Owners change a water filter behind a removable cover on the front of a cleaning dock, and this is that cover. Measured from the dock's centreline, front face and floor, the filter pocket is 244 mm wide and runs from 181 to 295 mm up. Round it lies a rebate 2.4 mm deep and 288.6 wide, with its top edge at 302.3, its upper corners rounded to 24.8 mm and its bottom open at 168.5, where a parking bay begins. Beyond 131.6 mm from the centreline, the front face curves back on a 66 mm radius. Four steel screw heads, 5.5 mm across, stand in the pocket at ±105, 198 and 268 up, with their faces 6.4 mm behind the front. The cover should sit flush, come off with one damp hand and find its place again. We need 60,000 a year.

The four steel heads invite magnets, which need no clips to wear or break. ABS is injection moulded 2.4 mm thick, so the panel fills the rebate flush and follows the curve at both ends. At 287 mm wide it leaves an even 0.8 mm gap.

Four bosses, 9 mm across, each hold a 6 × 3 mm magnet. They end 6.3 mm behind the front, 0.1 mm short of the screw heads, so the magnets pull almost face to face. Two ribs, 30 mm long, reach into the pocket just above its lower edge. They take the panel's weight and guide it home, because magnets resist sliding poorly.

For the hand there is a dish 58 × 25 mm and 2 mm deep near the top, with two raised ribs for damp fingers. The wall bulges inward behind the dish to keep its thickness. But the dish alone gives damp fingers nothing to pull on: its sides lean 57° from the way the panel comes off, and its ribs stand only 1.4 mm high. If the panel ended at 168.5 mm with the rebate, the housing would lie close behind every edge. So it reaches 10 mm further down, to 158.5 mm, and fingers hook behind its lower edge from the parking bay; the parked robot's top lies some 30 mm below that. The dish is left as the place to press the panel home. The pull needed to open it is to be tested.

The part in FreeCAD (millimetres):

```python
"""Front panel."""

import math

import FreeCAD as App
import Part
from FreeCAD import Vector

DRAFT = 0.6
WALL = 2.4
RIB = 1.6
DOCK_W = 400
DOCK_D = 295
FRONT_HALF, REAR_HALF, FRONT_R, REAR_R = 197.6, 199.2, 66, 64
SEAM_Y = 228
ROOF_Z = 168.5
PANEL_W = 287
PANEL_TOP = 301.5
PANEL_R = 24
PANEL_LIP = 10  # hangs below the edge of the bay's roof, for fingers to hook behind
GRIP_Z, GRIP_W, GRIP_H, GRIP_DEPTH, GRIP_RIB_W, GRIP_RIB_PITCH = 278, 58, 25, 2, 32, 9
POCKET_Z = (181, 295)
PANEL_MAGNETS = [(x, z) for x in (-105, 105) for z in (198, 268)]
STRIKE_Y = 8.8
SIDES = (1, -1)


def poly(*corners):
    """A polygon face in XY; a third number rounds that corner."""
    points = [Vector(c[0], c[1], 0) for c in corners]
    runs = []
    for i, c in enumerate(corners):
        p = points[i]
        if len(c) < 3:
            runs.append((p,))
            continue
        back = (points[i - 1] - p).normalize()
        ahead = (points[(i + 1) % len(points)] - p).normalize()
        half = back.getAngle(ahead) / 2
        reach = c[2] / math.tan(half)
        middle = p + (back + ahead).normalize() * (c[2] / math.sin(half) - c[2])
        runs.append((p + back * reach, middle, p + ahead * reach))
    edges = []
    for i, run in enumerate(runs):
        if len(run) == 3:
            edges.append(Part.Arc(*run).toShape())
        edges.append(Part.LineSegment(run[-1], runs[(i + 1) % len(runs)][0]).toShape())
    return Part.Face(Part.Wire(edges))


def tile(at, w, h, y):
    """A rectangular wire in the XZ plane at height y."""
    x0, x1 = at[0] - w / 2, at[0] + w / 2
    z0, z1 = at[1] - h / 2, at[1] + h / 2
    return Part.makePolygon([Vector(x0, y, z0), Vector(x1, y, z0), Vector(x1, y, z1), Vector(x0, y, z1), Vector(x0, y, z0)])


def slot(z, span, d, y):
    """A slot wire along x at height y; span is the distance between its centres."""
    a, r = span / 2, d / 2
    return Part.Wire([
        Part.LineSegment(Vector(-a, y, z - r), Vector(a, y, z - r)).toShape(),
        Part.Arc(Vector(a, y, z - r), Vector(a + r, y, z), Vector(a, y, z + r)).toShape(),
        Part.LineSegment(Vector(a, y, z + r), Vector(-a, y, z + r)).toShape(),
        Part.Arc(Vector(-a, y, z + r), Vector(-a - r, y, z), Vector(-a, y, z - r)).toShape(),
    ])


def rod(at, d, start, end):
    return Part.makeCylinder(d / 2, end - start, Vector(at[0], start, at[1]), Vector(0, 1, 0))


def dock(inset):
    right = [(FRONT_HALF - inset, inset, FRONT_R - inset), (DOCK_W / 2 - inset, SEAM_Y), (REAR_HALF - inset, DOCK_D - inset, REAR_R - inset)]
    return poly(*right, *[(-c[0], *c[1:]) for c in right[::-1]]).extrude(Vector(0, 0, 400))


def grip_dish(grow):
    rows = [(-0.5, 0.8), (GRIP_DEPTH + grow, -3)]
    return Part.makeLoft([slot(GRIP_Z, GRIP_W - GRIP_H, GRIP_H + 2 * (step + grow), y) for y, step in rows], True, True)


def grip_rib(z):
    start, end = GRIP_DEPTH, 0.6
    step = (start - end) * math.tan(math.radians(12))
    span = GRIP_RIB_W - 2
    return Part.makeLoft([slot(z, span, 2.4, start), slot(z, span, 2.4 - 2 * step, end)], True, True)


def pocket_rib(at):
    start, end = WALL, 8
    step = (end - start) * math.tan(math.radians(DRAFT))
    return Part.makeLoft([tile(at, 30, RIB, start), tile(at, 30 - 2 * step, RIB - 2 * step, end)], True, True)


half = PANEL_W / 2
bottom = ROOF_Z - PANEL_LIP
outline = poly((-half, bottom), (half, bottom), (half, PANEL_TOP, PANEL_R), (-half, PANEL_TOP, PANEL_R))
outline = outline.rotated(Vector(0, 0, 0), Vector(1, 0, 0), 90).translated(Vector(0, -5, 0))

part = outline.extrude(Vector(0, 35, 0))
part = part.cut(dock(WALL).cut(grip_dish(WALL)))
part = part.common(dock(0))
part = part.cut(grip_dish(0)).removeSplitter()

ribs = [grip_rib(GRIP_Z + s * GRIP_RIB_PITCH / 2) for s in SIDES]
bosses = [rod(p, 9, WALL, STRIKE_Y - 2.5) for p in PANEL_MAGNETS]
part = part.multiFuse(ribs + bosses).removeSplitter()
for p in PANEL_MAGNETS:
    part = part.cut(rod(p, 6.1, STRIKE_Y - 5.5, STRIKE_Y))
part = part.multiFuse([pocket_rib((s * 60, POCKET_Z[0] + 1.2)) for s in SIDES])

result = part.removeSplitter()
Part.show(result)
```
